Two door levers, one on each side, are joined through the lock by this piece. The lock's follower takes an 8 mm square.

Each lever has a square socket of 8.15 mm that starts 0.5 mm off its door face and ends 33 mm from that face. Doors are 35 to 55 mm thick, and one length must serve them all with at least 20 mm held in each lever. The fitter can centre it, and a set screw in each lever then clamps it.

It transmits 30 Nm as a proof torque. Separately, a pull on one grip bends it with 25 Nm. Indoor air, no maintenance, 20,000 a year.

Drawn square C45 bar already has the section, so the piece is only sawn to length, hardened and tempered, tumbled and zinc plated.

The thinnest door leaves 35 + 2 x 33 = 101 mm between the socket ends. The thickest needs 55 + 2 x 0.5 + 2 x 20 = 96 mm. A length of 100 mm suits both, and centred in a 55 mm door it has 22 mm in each lever.

The proof torque gives 30,000 / (0.208 x 8³) = 282 MPa in torsion, close to the 300 MPa or so at which drawn C45 yields in shear; hence the hardening, with a temper that leaves a margin over 282 MPa. The pull gives 25,000 / (8³ / 6) = 293 MPa in bending.

The long edges have 0.5 mm radii. Both ends are chamfered 0.3 mm, so that they enter follower and sockets easily.

CAD program (CadQuery, mm):

```python
"""Spindle."""

import cadquery as cq

CHAMFER = 0.3
SPINDLE, SPINDLE_R, SPINDLE_L = 8, 0.5, 100

result = (
    cq.Workplane("XY")
    .box(SPINDLE, SPINDLE, SPINDLE_L, centered=(True, True, False))
    .edges("|Z")
    .fillet(SPINDLE_R)
    .faces("|Z")
    .edges()
    .chamfer(CHAMFER)
)
```
